- Last gear before the output of a hobby servo. Its small end carries the highest tooth load in the train.
- Measured from its own axis and underside:
  - fixed steel pin of 1.2 mm; a loose gear below at 0; housing above at 6.0 mm
  - driver: nylon pinion, 8 teeth of module 0.3, tip diameter 3.24, teeth 0.59 thick on the pitch circle, 6.0 mm away, from -0.2 to 2.25 mm
  - driven: acetal wheel, 23 teeth of module 0.4, tip diameter 9.64, teeth 0.50 thick, 6.0 mm away on the same side, from 2.25 to 5.75 mm
  - side walls 5.05 mm away; above 3 mm, a hollow of 2.0 mm radius, open toward the driven wheel
- Torque: 20 N·mm steadily, 59 with the output jammed for a second. Speed: 330 rpm.
- Greased, damp air, 2,000,000 a year.

The small end decides this gear. A jam puts up to 59 / 1.4 = 42 N on its teeth, so it is moulded in acetal, which is stiffer than damp nylon.

The 6.0 mm centres allow 7 teeth of module 0.4. They are shifted outward, which makes them 0.72 mm thick on the pitch circle and 3.8 mm across the tips, just inside the 2.0 mm hollow. They run from 2.0 to 5.8 mm, so the driven wheel's whole 3.5 mm face is used. I estimate about 67 MPa at the root in a jam, around acetal's yield, and a third of that steadily. A jam must therefore stay short.

The wheel has 32 teeth and is 9.9 mm across, 0.1 mm from the walls. Its 2.0 mm face stops 0.25 mm below the driven wheel.

The bore is 1.24 mm, 0.04 over the pin, with 0.52 mm of wall under the pinion's roots. Overall height is 5.8 mm, for 0.2 mm of end play.

The model, in FreeCAD:

```python
"""Third gear."""

from math import acos, cos, hypot, pi, radians, sin, tan

import FreeCAD as App
import Part
from FreeCAD import Vector

LEAD_IN = 0.15
MESH_1, MESH_2, MESH_3, MESH_4 = (0.2, 9, 47), (0.25, 10, 38), (0.3, 8, 32), (0.4, 7, 23)
TOOTH_FORM = {MESH_1: (1.95, 1.4, 0.6, 0.2), MESH_2: (1.85, 1.35, 0.6, 0.16), MESH_3: (1.95, 1.4, 0.5, 0.1), MESH_4: (1.8, 1.25, 0.55, 0.08)}
PINION_FILLET, WHEEL_ROOT_ROUND = 0.25, 0.6  # in modules
TIP_CLEARANCE = {MESH_1: 0.06, MESH_2: 0.06, MESH_3: 0.04, MESH_4: 0.04}  # more where both gears are nylon
PRESSURE_ANGLE = 20
FLANK_POINTS = (0, 0.1, 0.3, 0.6, 1)  # shares of a flank's height, closer where the involute bends most
GEAR_3_Z = 18.5
FACE_3 = 2.0
GEAR_3_TOP = 24.3
PIN_PLAY = 0.04
PIN_D = 1.2


def polar(r, angle):
    return Vector(r * cos(angle), r * sin(angle), 0)


def involute_teeth(module, teeth, thickness, addendum, mate_addendum, clearance, root_round, first):
    """Spur teeth; the first one points that many degrees from +X. Each gap's floor is an arc that rises by root_round at the flanks."""
    alpha = radians(PRESSURE_ANGLE)
    pitch_r = module * teeth / 2
    base_r = pitch_r * cos(alpha)
    tip_r, root_r = pitch_r + module * addendum, pitch_r - module * mate_addendum - clearance
    round_r = root_r + module * root_round
    foot_r = max(base_r, round_r)

    def half(r):
        roll = acos(min(base_r / r, 1))
        return thickness / teeth + tan(alpha) - alpha - tan(roll) + roll

    flank = [foot_r + share * (tip_r - foot_r) for share in FLANK_POINTS]
    step = 2 * pi / teeth
    edges = []
    for k in range(teeth):
        a = radians(first) + k * step
        for side in (-1, 1):
            curve = Part.BSplineCurve()
            curve.interpolate([polar(r, a + side * half(r)) for r in flank])
            edges.append(curve.toShape())
            if foot_r > round_r:
                edges.append(Part.LineSegment(polar(round_r, a + side * half(foot_r)), polar(foot_r, a + side * half(foot_r))).toShape())
        edges.append(Part.Arc(*(polar(tip_r, a + side * half(tip_r)) for side in (-1, 0, 1))).toShape())
        edges.append(Part.Arc(polar(round_r, a + half(foot_r)), polar(root_r, a + step / 2), polar(round_r, a + step - half(foot_r))).toShape())
    return Part.Face(Part.Wire(Part.sortEdges(edges)[0]))


def wheel_teeth(mesh, toward):
    """One tooth points toward the pinion."""
    tooth, pinion_addendum, addendum, backlash = TOOTH_FORM[mesh]
    return involute_teeth(mesh[0], mesh[2], pi - tooth - backlash, addendum, pinion_addendum, TIP_CLEARANCE[mesh], WHEEL_ROOT_ROUND, toward)


def pinion_teeth(mesh, toward):
    """One gap points toward the wheel. Its floor follows the root circle, clear of the corners of the wheel's broad tips."""
    return involute_teeth(mesh[0], mesh[1], *TOOTH_FORM[mesh][:3], TIP_CLEARANCE[mesh], 0, toward + 180 / mesh[1])


def axis_distance(edge):
    return hypot(edge.CenterOfMass.x, edge.CenterOfMass.y)


face = FACE_3
height = GEAR_3_TOP - GEAR_3_Z
bore = PIN_D + PIN_PLAY
mouth = LEAD_IN

wheel = wheel_teeth(MESH_3, 180).extrude(Vector(0, 0, face))

pinion = pinion_teeth(MESH_4, 180).translated(Vector(0, 0, face)).extrude(Vector(0, 0, height - face))
upright = [e for e in pinion.Edges if abs(e.CenterOfMass.z - (face + height) / 2) < 1e-4]
root_r = min(axis_distance(e) for e in upright)
pinion = pinion.makeFillet(MESH_4[0] * PINION_FILLET, [e for e in upright if axis_distance(e) < root_r + 1e-4])

# pin bore, countersunk at both ends
hole = Part.Face(Part.makePolygon([
    Vector(0, 0, 0),
    Vector(bore / 2 + mouth, 0, 0),
    Vector(bore / 2, 0, mouth),
    Vector(bore / 2, 0, height - mouth),
    Vector(bore / 2 + mouth, 0, height),
    Vector(0, 0, height),
    Vector(0, 0, 0),
])).revolve(Vector(0, 0, 0), Vector(0, 0, 1), 360)

result = wheel.fuse(pinion).cut(hole)
Part.show(result)
```
